On the truck, a transformer of up to 1,050 kg is held by a strap at each top corner of its tank. This part is what the strap hooks into. Braking at 0.8 g on a deck with a friction of 0.4 puts 2.5 kN on one strap, which runs out along the corner's diagonal and about 35° below level.

Datum: the point where the rim's two upright faces meet under its flange. The flange stands out 40 mm from both faces. A cover bolt comes through it 22 mm from each face and ends 11.5 mm below it; a nut of 16 mm across flats must stay reachable. Cooling fins begin 40 mm below the flange, 46 mm along one face and 38 mm along the other. Outdoors for 25 years. 6,000 a year.

The loop is one length of 10 mm round mild steel, bent cold and welded on. Each end is a straight foot of 27 mm that lies in the root between the rim's face and its flange, so it touches both and can be welded along its length.

From the feet the loop droops by 36°, almost in line with the strap, so the pull stretches it and hardly bends it at the feet. A level loop would also run into the corner bolt's nut; this one passes below the bolt's end.

The bow has a radius of 21 mm on the rod's axis and leaves about 25 mm between rod and tank corner for the hook. Taken as a ring, it bends with 0.32 × 2,500 × 21 = 16.8 N m, which gives 171 MPa in a 10 mm rod, under the yield of 235 MPa.

The model, in FreeCAD:

```python
"""Lashing loop. It straddles a corner of the tank, with a foot in the root of each rim.

The origin is where the axes of the feet meet: from the datum, 5 mm out from both upright faces and 5 mm down from the flange.
x and y point away from the tank, and z points up.
"""

import FreeCAD as App
import Part
from FreeCAD import Vector
from math import cos, radians, sin, sqrt, tan

LOOP_D, LOOP_R, LOOP_LEG, LOOP_DROOP = 10, 21, 35, 36
LOOP_FOOT, LOOP_KNEE_R = 35, 15


def loop_corners():
    """The loop's toe, knee and shoulder on the foot along -x; the other half is their mirror image in x = y."""
    knee = Vector(-sqrt(2) * LOOP_R, 0, 0)
    leg = Vector(cos(radians(LOOP_DROOP)) / sqrt(2), cos(radians(LOOP_DROOP)) / sqrt(2), -sin(radians(LOOP_DROOP)))
    return knee - Vector(LOOP_FOOT, 0, 0), knee, knee + leg * LOOP_LEG


def fillet_polyline(start, corner, end, radius):
    """The edges of two straight lines with a tangent arc at their corner."""
    back = (start - corner).normalize()
    ahead = (end - corner).normalize()
    half_angle = back.getAngle(ahead) / 2
    setback = radius / tan(half_angle)
    arc_start = corner + back * setback
    arc_end = corner + ahead * setback
    arc_middle = corner + (back + ahead).normalize() * (radius / sin(half_angle) - radius)
    return [
        Part.LineSegment(start, arc_start).toShape(),
        Part.Arc(arc_start, arc_middle, arc_end).toShape(),
        Part.LineSegment(arc_end, end).toShape(),
    ]


toe, knee, shoulder = near = loop_corners()
far = [Vector(corner.y, corner.x, corner.z) for corner in near]

# The legs are parallel and 2 * LOOP_R apart, so a half circle joins them
crown = (shoulder + far[-1]) * 0.5 + (shoulder - knee).normalize() * LOOP_R
path = Part.Wire(
    fillet_polyline(*near, radius=LOOP_KNEE_R)
    + [Part.Arc(shoulder, crown, far[-1]).toShape()]
    + fillet_polyline(*reversed(far), radius=LOOP_KNEE_R)
)
profile = Part.Wire([Part.makeCircle(LOOP_D / 2, toe, Vector(1, 0, 0))])

result = path.makePipeShell([profile], True, False)
Part.show(result)
```
